Two cable conduits leave the side of a robot's column and go forward to its moving arm. They need a fixed support, one per robot, 400 a year.

The column offers a vertical machined pad of two round bosses, 28 mm across, each with an M10 thread. They are level with each other and 40 mm apart. Take the point midway between them in the plane of their faces as datum. Both conduit clamps stand upright on M10 studs with nuts underneath, and their seats are 38 mm below the datum. One is 56 mm towards the rear and 187 mm out from the pad. The other is 105 mm towards the rear and 279 mm out.

The arm's counterbalance swings down behind the bracket. Its head takes up the space from 24 to 114 mm out from the pad, and at the shelf's height it comes as near as 52 mm behind the datum.

The conduits flex with every cycle. Reckon with 100 N on each clamp, up or down. Hoses and people brush against the bracket, and the hall is dusty and hosed down.

A horizontal shelf for the clamps and an upright foot for the pad make one L-shaped sheet with a single bend. I cut it by laser from 6 mm S355 and bend it to an 8 mm inner radius. Its edges are brushed, because people touch them, and it is powder-coated.

The foot is 80 mm wide, with two 11 mm holes. The shelf starts at that width, then narrows and slants to the rear to reach both clamp seats. Its rear edge first runs straight out past the counterbalance's head, and stays 10 mm clear of it. Each seat has an 11 mm hole, and the underside stays open for the nuts.

The foot is the critical place, where its screws hold it. The middle of the sheet lies 3 mm from the pad, so the clamps' levers are 184 and 276 mm. Both loads together give 100 x (0.184 + 0.276) = 46 N m. Across the two holes the modulus is 58 x 6² / 6 = 348 mm³, and that makes 132 MPa, well under half the yield strength. But the load reverses every few seconds, so fatigue decides. Tight screws clamp the foot round its holes, and it bends freely only below the bosses. They alone hold it, so the bending crowds into their 2 x 28 = 56 mm. There the modulus is 56 x 6² / 6 = 336 mm³, which makes 137 MPa either way. Rolled S355 bears about 180 MPa in reversed bending.

CAD program (build123d, mm):

```python
"""Side bracket.

X points forward, Y to the left and Z up, so the shelf runs out from the pad along -Y. The brief's datum lies at (-5, -156, 44), and
the shelf's underside at z = 0. SHELF_Z and the screws' 462 are heights on the column.
"""

import math
from collections import namedtuple
from build123d import *

FRONT = (1, 0, 0)
UP = (0, 0, 1)
PITCH = {3: 0.5, 4: 0.7, 5: 0.8, 6: 1, 8: 1.25, 10: 1.5, 12: 1.75, 16: 2, 20: 2.5, 24: 3}
CLEARANCE = {3: 3.4, 4: 4.5, 5: 5.5, 6: 6.6, 8: 9, 10: 11, 12: 13.5, 16: 17.5, 20: 22, 24: 26}
LEAD_IN = 1


def along(at, way, x=None):
    """The place at a point whose Z points that way."""
    return Location(Plane(at, x_dir=x or (UP if abs(Vector(way).X) > 0.9 else FRONT), z_dir=way))


def point(frame, x=0, y=0, z=0):
    return tuple(round(v, 4) for v in (frame * Pos(x, y, z)).position)


def heading(frame, way=UP):
    return tuple(round(v, 6) for v in ((frame * Pos(*way)).position - frame.position).normalized())


SIDE_BRACKET_Y, SIDE_BRACKET_SCREWS = -156, [(-25, 462), (15, 462)]
CLAMP_STUD = 10
BRACKET_T = 6
SHELF_Z = 418
SHELF_FEET = {"Supply": (-110, -435), "Arm": (-61, -343)}


def turned(profile, at=Location(), blends=()):
    """A solid of revolution about Z from (radius, z) corners; blends are (corner, radius)."""
    with BuildPart() as part:
        with BuildSketch(Plane.XZ) as outline:
            Polygon(*profile, align=None)
            for corner, radius in blends:
                fillet(outline.vertices().sort_by_distance((*profile[corner], 0))[0], radius)
        revolve(axis=Axis.Z)
    return part.part.moved(at)


def sleeve(outer, inner, z0, z1, at=Location()):
    return turned([(inner / 2, z0), (outer / 2, z0), (outer / 2, z1), (inner / 2, z1)], at)


Cut = namedtuple("Cut", "kind name spots way d depth pitch cored through length")


def cut(kind, name, at, d, depth, spots=((0, 0),), pitch=0, cored=0, through=False, length=0):
    """kind: "face" (clears depth above the place), "seat", "pocket", "drill", "ream" or "tap"."""
    return Cut(kind, name, [point(at, x, y) for x, y in spots], heading(at), d, depth, pitch or (PITCH[d] if kind == "tap" else 0), cored,
               through, length)


def cutter(c):
    r = c.d / 2
    if c.length:
        with BuildPart() as oblong_face:
            with BuildSketch():
                RectangleRounded(c.length, c.d, 50)
            extrude(amount=c.depth)
        return oblong_face.part
    if c.kind == "face":
        return sleeve(c.d, 0, 0, c.depth)
    if c.kind == "seat":
        return turned([(0, -c.depth), (r, -c.depth), (r, -LEAD_IN), (r + LEAD_IN, 0), (0, 0)])
    if c.kind == "tap" and not c.through:
        core, end = r - c.pitch / 2, -c.depth - 2 * c.pitch
        return turned([(0, end), (core, end), (core, -c.depth), (r, -c.depth), (r, 0.1), (0, 0.1)])
    return sleeve(c.d, 0, -c.depth, 0)


def machine(cuts):
    """Cuts a table of machined features into the part that is being built."""
    for kinds in (("face",), ("seat", "pocket"), ("drill", "ream", "tap")):
        tools = [tool.moved(along(spot, c.way)) for c in cuts if c.kind in kinds for tool in [cutter(c)] for spot in c.spots]
        if tools:
            add(tools, mode=Mode.SUBTRACT)


Flange = namedtuple("Flange", "start end outline")


def flange_plane(flange, thickness, radius):
    start, end = Vector(*flange.start), Vector(*flange.end)
    way = (end - start).normalized()
    out = way.cross(Vector(UP))
    return Plane((start + end) / 2 + out * radius + Vector(0, 0, thickness + radius), x_dir=way, z_dir=out)


def bent(outline, flanges, thickness, radius, cuts=()):
    with BuildPart() as part:
        extrude(outline, amount=thickness, dir=UP)
        for flange in flanges:
            plane = flange_plane(flange, thickness, radius)
            with BuildSketch(Plane(plane.origin - plane.z_dir * radius, x_dir=plane.z_dir, z_dir=plane.x_dir)):
                Circle(radius + thickness)
                Circle(radius, mode=Mode.SUBTRACT)
                Rectangle(radius + thickness, radius + thickness, align=Align.MIN, mode=Mode.INTERSECT)
            extrude(amount=math.dist(flange.start, flange.end) / 2, both=True)
            extrude(plane * flange.outline, amount=thickness, dir=plane.z_dir)
        machine(cuts)
    return part.part


def outline_of(corners, radius=0, holes=(), windows=(), sharp=lambda v: False):
    """A polygon with rounded corners, round holes (x, y, d) and windows (x, y, width, height, radius)."""
    with BuildSketch() as outline:
        Polygon(*corners, align=None)
        if radius:
            fillet([v for v in outline.vertices() if not sharp(v)], radius)
        for x, y, d in holes:
            with Locations((x, y)):
                Circle(d / 2, mode=Mode.SUBTRACT)
        for x, y, *sizes in windows:
            with Locations((x, y)):
                RectangleRounded(*sizes, mode=Mode.SUBTRACT)
    return outline.sketch


def oblong(x0, y0, x1, y1):
    return [(x0, y0), (x1, y0), (x1, y1), (x0, y1)]


def wall(length, height, **features):
    return outline_of(oblong(-length / 2, 0, length / 2, height), **features)


def at_root(vertex):
    return abs(vertex.Y) < 0.01


BRACKET_R = 8
BRACKET_BEND = BRACKET_R + BRACKET_T
SIDE_BRACKET_CUTS = [cut("drill", "conduit clamps", Pos(0, 0, BRACKET_T), CLEARANCE[CLAMP_STUD], BRACKET_T, SHELF_FEET.values(),
                         through=True)]


def side_bracket_sheet():
    edge, middle = SIDE_BRACKET_Y - BRACKET_BEND, (SIDE_BRACKET_SCREWS[0][0] + SIDE_BRACKET_SCREWS[1][0]) / 2
    shelf = outline_of([(middle + 40, edge), (middle - 40, edge), (middle - 40, -270), (-135, -440), (-100, -462), (middle + 40, -240)], 12,
                       sharp=lambda v: v.Y > edge - 1)
    foot = wall(80, 48, radius=10, holes=[(middle - x, z - SHELF_Z - BRACKET_BEND, CLEARANCE[10]) for x, z in SIDE_BRACKET_SCREWS],
                sharp=at_root)
    return shelf, [Flange((middle + 40, edge), (middle - 40, edge), foot)], BRACKET_T, BRACKET_R


result = bent(*side_bracket_sheet(), SIDE_BRACKET_CUTS)
```
